This tube holds a servo motor's stator, joins its end shields and sheds 350 W into still air, under coolant spray. 3,000 a year, inside 215 mm square. Datum: front end on the axis, y up; the rear end is at 260.

- Steel stator pack, 170.25 across, enters from the front and sits from 45 to 195. It must hold 60 Nm at 110 °C. Our oven reaches 180 °C; boring bars cut true to 150 deep.
- Each shield: 177.9 spigot, 10 long, with O-ring; M8 screws at (±58, ±78), up to 19 deep.
- M12 cap screws (18 heads) on a 215 circle at 45° need access from behind.
- On top at 236: a 41 square elbow foot, earthed by contact, four M3 on a 31.75 square. Leads pass at 240.5; M4 earth screw at 228.
- Thermal switch, 14 × 6 × 3, on the wall behind the pack.
- Two M8 eyebolts for 38 kg; rating plate with 2 mm rivets 69 apart.

The section can stay constant over 260 mm, so it is extruded in 6063-T6, which carries heat well. Three fins at each edge of each side add surface. The corners are open channels, which give the M12 screws their way in; the eyebolts' seats lie in two of them.

The stator's seat is 170 mm, so the pack is 0.25 mm oversize. At 180 °C the bore opens by 170 × 23.4e-6 × 160 = 0.64 mm and the pack drops in; at 110 °C 0.07 mm of grip remains. The raw bore is 168 mm, which leaves a 1 mm shoulder at 195.

That depth is beyond the boring bars, so the seat is roughed from both ends and ground in one holding with the two 178 mm registers. Each register is 10.5 deep, with a 19° lead-in for the O-ring. An 8 mm way in the profile takes the thermal switch. The body is painted, but the elbow's footprint and the earth seat stay bare.

The model, in FreeCAD:

```python
"""Housing; z = 0 is its front end. A station (LIFTS, STACK_END and every _AT) counts from the front flange's face, FLANGE_T ahead of that end."""

import math

import FreeCAD as App
import Part
from FreeCAD import Vector

TAP_DRILL = {2.5: 2.05, 3: 2.5, 4: 3.3, 5: 4.2, 6: 5, 8: 6.8, 10: 8.5}
DRILL_POINT = 140
SEAL_LEAD, SEAL_LEAD_L = 0.7, 2  # a 19 degree lead-in that opens wider than the O-ring
FRAME = 192
HALF = FRAME / 2  # also the axis's height over the floor
FLANGE_T = 17
HOUSING_L = 260
TIE_X, TIE_Y = 58, 78  # the M8 screws of both shields
TIES = [(sx * TIE_X, sy * TIE_Y) for sx, sy in ((1, 1), (-1, 1), (-1, -1), (1, -1))]
TIE_THREAD = (8, 22, 26)  # size, thread depth, drill depth
REGISTER_R, REGISTER_L = 89, 10.5
STATOR_R = 85
STACK_AT = 62
STACK_L = 150
STACK_END = STACK_AT + STACK_L
PANEL, FIN_T, FIN_PITCH, FIN_FIRST = 36.5, 3, 9, 43
FIN_DEPTHS = (7, 8, 8)
CHANNEL, CHANNEL_R = 64.5, 15
RAW_BORE_R = 84
WAY_ANGLE, WAY_W, WAY_R = 105, 8, 88.3  # takes a thermal switch, and clocks the stator
LIFT_X, LIFT_SEAT_D, LIFT_SEAT = 83, 20, CHANNEL - 0.3  # the 36 eye turns clear of the channel's wall
LIFTS = [(-LIFT_X, 74), (LIFT_X, 162)]  # x, station; for DIN 580 M8 eyebolts
LIFT_THREAD = (8, 14, 18)
PLATE_X = 5
PLATE_AT = 67
RIVET_SPAN = 69
RIVET_D = 2
RIVET_HOLE = 6
SHOULDER_Z = STACK_END - FLANGE_T
HOUSING_FRONT = [(REGISTER_R + SEAL_LEAD, 0), (REGISTER_R, SEAL_LEAD_L), (REGISTER_R, REGISTER_L), (STATOR_R + SEAL_LEAD, REGISTER_L),
                 (STATOR_R, REGISTER_L + SEAL_LEAD_L), (STATOR_R, SHOULDER_Z)]
HOUSING_REAR = [(r, HOUSING_L - z) for r, z in HOUSING_FRONT[:3]]
ELBOW_AT = 253
ELBOW_SCREWS = 31.75
ELBOW_THREAD = (3, 5.7, 6.5)  # under the elbow's foot
LEAD_HOLE_D = 15
LEAD_HOLE_AT = ELBOW_AT + 4.5
EARTH_AT, EARTH_THREAD = ELBOW_AT - 8, (4, 7.2, 8.5)
EARTH_SEAT_D, EARTH_SEAT = 9, HALF - 0.3  # a spot face that stays bare

ORIGIN = Vector(0, 0, 0)
X_UP = Vector(0, 1, 0)
Z_AXIS = Vector(0, 0, 1)


def outline(corners):
    """A face through corners; a third number rounds that corner."""
    points = [Vector(c[0], c[1], 0) for c in corners]
    path = []
    for i, (corner, p) in enumerate(zip(corners, points)):
        r = corner[2] if len(corner) > 2 else 0
        if not r:
            path.append([p])
            continue
        back = (points[i - 1] - p).normalize()
        ahead = (points[(i + 1) % len(points)] - p).normalize()
        half_angle = back.getAngle(ahead) / 2
        reach = r / math.tan(half_angle)
        middle = p + (back + ahead).normalize() * (r / math.sin(half_angle) - r)
        path.append([p + back * reach, middle, p + ahead * reach])
    edges = []
    for i, bend in enumerate(path):
        edges.append(Part.LineSegment(path[i - 1][-1], bend[0]).toShape())
        if len(bend) == 3:
            edges.append(Part.Arc(*bend).toShape())
    return Part.Face(Part.Wire(edges))


def turned(corners):
    """The solid that a section (radius, z) sweeps about the z axis."""
    points = [Vector(r, 0, z) for r, z in corners]
    return Part.Face(Part.makePolygon(points + points[:1])).revolve(ORIGIN, Z_AXIS, 360)


def both_sides(half):
    """An outline that is symmetric about x, from its upper half."""
    return [(x, -y, *r) for x, y, *r in half] + half[::-1]


def bored_out(path, z):
    """The space that a boring bar clears, from the plane z down to the end of path."""
    return turned([*path, (0, path[-1][1]), (0, z), (path[0][0], z)])


def point_of(d):
    return d / 2 / math.tan(math.radians(DRILL_POINT / 2))


def tapped(size, thread, drill):
    """A blind tapped hole from z = 0 down."""
    core = TAP_DRILL[size]
    return turned([(0, 1), (size / 2, 1), (size / 2, -thread), (core / 2, -thread), (core / 2, -drill), (0, -drill - point_of(core))])


def tapped_at(origin, way, thread):
    """A tapped hole in a face at origin that looks along way."""
    place = App.Placement(origin, App.Rotation(Z_AXIS, way))
    return tapped(*thread).transformed(place.toMatrix())


def square_of(span):
    return [(sx * span / 2, sy * span / 2) for sx, sy in ((1, 1), (-1, 1), (-1, -1), (1, -1))]


def housing_outline():
    """Flat panels, three fins at each edge, and a channel behind each mounting hole."""
    eighth, edge = [], PANEL
    for k, depth in enumerate(FIN_DEPTHS):
        fin = FIN_FIRST + k * FIN_PITCH
        eighth += [(edge, HALF, 1), (edge + 0.4, HALF - depth, 2), (fin - 0.4, HALF - depth, 2), (fin, HALF, 1)]
        edge = fin + FIN_T
    eighth.append((CHANNEL, HALF, 1.5))
    quarter = [*eighth, (CHANNEL, CHANNEL, CHANNEL_R), *[(y, x, r) for x, y, r in reversed(eighth)]]
    half = quarter + [(x, -y, r) for x, y, r in reversed(quarter)]
    return half + [(-x, y, r) for x, y, r in reversed(half)]


def top(x, station, y=HALF):
    return Vector(x, y, station - FLANGE_T)


length = Vector(0, 0, HOUSING_L)
housing = outline(housing_outline()).extrude(length)
housing = housing.cut(Part.makeCylinder(RAW_BORE_R, HOUSING_L))
way = outline(both_sides([(RAW_BORE_R - 2, WAY_W / 2), (WAY_R, WAY_W / 2, 0.8)])).extrude(length)
housing = housing.cut(way.rotated(ORIGIN, Z_AXIS, WAY_ANGLE))

# registers for both shields, and the stator's seat with its shoulder
housing = housing.cut(bored_out(HOUSING_FRONT, -1))
housing = housing.cut(bored_out(HOUSING_REAR, HOUSING_L + 1))

holes = []
for x, y in TIES:
    for z, side in ((0, -1), (HOUSING_L, 1)):
        holes.append(tapped_at(Vector(x, y, z), Vector(0, 0, side), TIE_THREAD))

for x, station in LIFTS:
    seat = top(x, station, LIFT_SEAT)
    holes.append(Part.makeCylinder(LIFT_SEAT_D / 2, 5, seat, X_UP))
    holes.append(tapped_at(seat, X_UP, LIFT_THREAD))

holes.append(Part.makeCylinder(LEAD_HOLE_D / 2, HALF - RAW_BORE_R + 2, top(0, LEAD_HOLE_AT), -X_UP))

for x, z in square_of(ELBOW_SCREWS):
    holes.append(tapped_at(top(x, ELBOW_AT + z), X_UP, ELBOW_THREAD))

seat = top(0, EARTH_AT, EARTH_SEAT)
holes.append(Part.makeCylinder(EARTH_SEAT_D / 2, 1, seat, X_UP))
holes.append(tapped_at(seat, X_UP, EARTH_THREAD))

for side in (-1, 1):
    rivet = top(PLATE_X, PLATE_AT + side * RIVET_SPAN / 2)
    holes.append(Part.makeCylinder(RIVET_D / 2, RIVET_HOLE, rivet, -X_UP))

for hole in holes:
    housing = housing.cut(hole)

result = housing.removeSplitter()
Part.show(result)
```
